This arm is the lower half of hand tweezers for silicon wafers. x runs from the heel end, z outward from the arm's inner plane.
- Heel: flat on the opposite arm's, x = 0 to 18, held by two spot welds at x = 3.5 and 10.5, narrowing from 10 to 9 mm, leaning 2.2° to z = 0.7 at x = 0.
- Wafer: 0.525 mm thick, back at z = 2, rim stopped at x = 119.2, held out to x = 125 over 12 mm of width. It may lie on a plate.
- Stop pin: stands on the inner plane at x = 57.8; head 3 mm, tail 2.015 to 2.025 mm, 1.8 mm long.
- Gloved finger: x = 38 to 78. At most 3 N at x = 57.8 moves the tip 3.3 mm. Working: 10 N there, 2.6 N back from the wafer at x = 123.5. Worst: 70 N, 60 N of it on the pin.
- 350 °C, isopropanol; non-magnetic.
- 12 g at most; 3,000 a year.

The arm has to be spring, handle and wafer seat in one. Quarter-hard 316L sheet stands the heat and solvent and yields at 515 MPa. The blank is laser-cut, milled on its outer face and press-formed.

Behind the grip it thins to 0.6 mm. That leaf gives about 1.6 mm at the tip per newton, so 3.3 mm takes 2.1 N. At 10 N it sees about 230 MPa at x = 18.

The grip is 2 mm thick, with 39 coined grooves for the glove. From there the arm narrows to a 3.4 mm neck; at full section it would pass 12 g.

A 2 mm step stops the rim. The paddle in front of it is 0.5 mm thick, and a bevel of 8° underneath thins its front edge to 0.08 mm, to get under a wafer on a plate.

The pin's hole is 2 mm, reamed after the grooves are coined, for a press fit. A countersink clears its outer end.

The part in CadQuery (millimetres):

```python
"""Lower arm."""

from math import cos, radians, sin, tan
import cadquery as cq

LENGTH = 125
JAW_W = 12
HEEL_L = 18  # to the middle of the set, where the arms part
SPREAD = 2.2  # set of each arm, degrees
SET_R = 10  # tight enough to yield in the die; the arms bear on each other here, which relieves the welds
HEAD_X = 116  # the head has its full width from here
PLAN = [(0, 5.25, 4.8), (29, 4, 200), (62, 4.9, 200), (92, 1.7, 150), (109.5, 1.7, 16), (HEAD_X, JAW_W / 2, 0.5)]
SPRING_T, GRIP_T, NECK_T, JAW_T = 0.6, 2, 1.5, 0.5
SPRING_END, GRIP_FROM, GRIP_TO, NECK_X, TAPER_END = 28.5, 38, 64, 103, 115
RAMP = [(SPRING_END, SPRING_T, 40), (GRIP_FROM, GRIP_T, 15)]
TAPER = [(GRIP_TO, GRIP_T, 50), (NECK_X, NECK_T, 50), (TAPER_END, JAW_T, 10)]
BEVEL_Z, BEVEL_ANGLE = 1.2, 30  # both edges of grip and neck lean in above this height
GROOVES, GROOVE_PITCH = 39, 1.04
GROOVE_W = 0.6
GROOVE_DEPTH = 0.2  # coined
THUMB_X = GRIP_FROM + GROOVE_PITCH * (GROOVES - 1) / 2
STEP_ANGLE, STEP_R = 85, JAW_T
PADDLE_X, PADDLE_H = 119, 2  # step away from the other arm; the wafer's rim stops against it
TIP_R = 0.25
EDGE_T, EDGE_ANGLE = 0.08, 8  # bevel under the paddle's front edge, which slips under a wafer's rim; tumbled round
PIN_X = THUMB_X
HOLE_D, HOLE_MOUTH = 2, 2.6  # reamed H7 in the lower grip after coining, countersunk below the grooves


def rounded(workplane, corners):
    """A closed profile through corners (x, y, radius)."""
    points = [cq.Vector(x, y) for x, y, _ in corners]
    for i, (_, _, radius) in enumerate(corners):
        corner = points[i]
        back = (points[i - 1] - corner).normalized()
        ahead = (points[(i + 1) % len(points)] - corner).normalized()
        half_angle = back.getAngle(ahead) / 2
        start = corner + back * (radius / tan(half_angle))
        workplane = workplane.lineTo(start.x, start.y) if i else workplane.moveTo(start.x, start.y)
        if radius:
            middle = corner + (back + ahead).normalized() * (radius / sin(half_angle) - radius)
            end = corner + ahead * (radius / tan(half_angle))
            workplane = workplane.threePointArc((middle.x, middle.y), (end.x, end.y))
    return workplane.close()


def outline(z=0, tip_r=0):
    half = [*PLAN, (LENGTH, JAW_W / 2, tip_r)]
    return rounded(cq.Workplane("XY", origin=(0, 0, z)), [(x, -y, radius) for x, y, radius in half] + half[::-1])


def side_view():
    """Heel, spring, grip, taper and the jaw's two bends."""
    rise = HEEL_L * tan(radians(SPREAD))
    foot_x = PADDLE_X + PADDLE_H / tan(radians(STEP_ANGLE))
    shift = -JAW_T * tan(radians(STEP_ANGLE / 2))
    r1, r2 = STEP_R + JAW_T, STEP_R
    inner = [(0, rise, 0), (HEEL_L, 0, SET_R + SPRING_T), (PADDLE_X, 0, r1), (foot_x, PADDLE_H, r2), (LENGTH, PADDLE_H, 0)]
    outer = [(0, rise + SPRING_T, 0), (HEEL_L, SPRING_T, SET_R), *RAMP, *TAPER, (PADDLE_X + shift, JAW_T, r2),
             (foot_x + shift, PADDLE_H + JAW_T, r1), (LENGTH, PADDLE_H + JAW_T, 0)]
    return rounded(cq.Workplane("XZ", origin=(0, JAW_W, 0)), inner + outer[::-1])


def bevel_cuts():
    """The bevels of grip and neck."""
    core = outline().offset2D(BEVEL_Z * tan(radians(BEVEL_ANGLE)), "intersection").extrude(GRIP_T, taper=BEVEL_ANGLE)
    return (
        cq.Workplane("XY")
        .box(TAPER_END - SPRING_END, JAW_W, GRIP_T, centered=(False, True, False))
        .translate((SPRING_END, 0, 0))
        .cut(core)
    )


def groove_cuts():
    """The grooves, each a V that runs on to half its depth above the grip."""
    cuts = cq.Workplane("XZ", origin=(0, JAW_W / 2, 0))
    half_w = 0.75 * GROOVE_W
    for i in range(GROOVES):
        x = GRIP_FROM + i * GROOVE_PITCH
        top = GRIP_T - (GRIP_T - NECK_T) * max(x - GRIP_TO, 0) / (NECK_X - GRIP_TO)
        cuts = cuts.polyline([
            (x, top - GROOVE_DEPTH),
            (x + half_w, top + GROOVE_DEPTH / 2),
            (x - half_w, top + GROOVE_DEPTH / 2),
        ]).close()
    return cuts.extrude(JAW_W)


# the handle and a stepped jaw, bevelled and grooved
part = (
    side_view().extrude(2 * JAW_W)
    .intersect(outline(z=-JAW_W, tip_r=TIP_R).extrude(2 * JAW_W))
    .cut(bevel_cuts())
    .cut(groove_cuts())
)

tilt = radians(EDGE_ANGLE)
edge = cq.Plane(origin=(LENGTH, 0, PADDLE_H + EDGE_T), xDir=(cos(tilt), 0, -sin(tilt)), normal=(sin(tilt), 0, cos(tilt)))
part = part.cut(cq.Workplane(edge).rect(JAW_W, 2 * JAW_W).extrude(GRIP_T))

result = (
    part.copyWorkplane(cq.Workplane("XY", origin=(PIN_X, 0, GRIP_T)))
    .pushPoints([(0, 0)])
    .cskHole(HOLE_D, HOLE_MOUTH, 90)
)
```
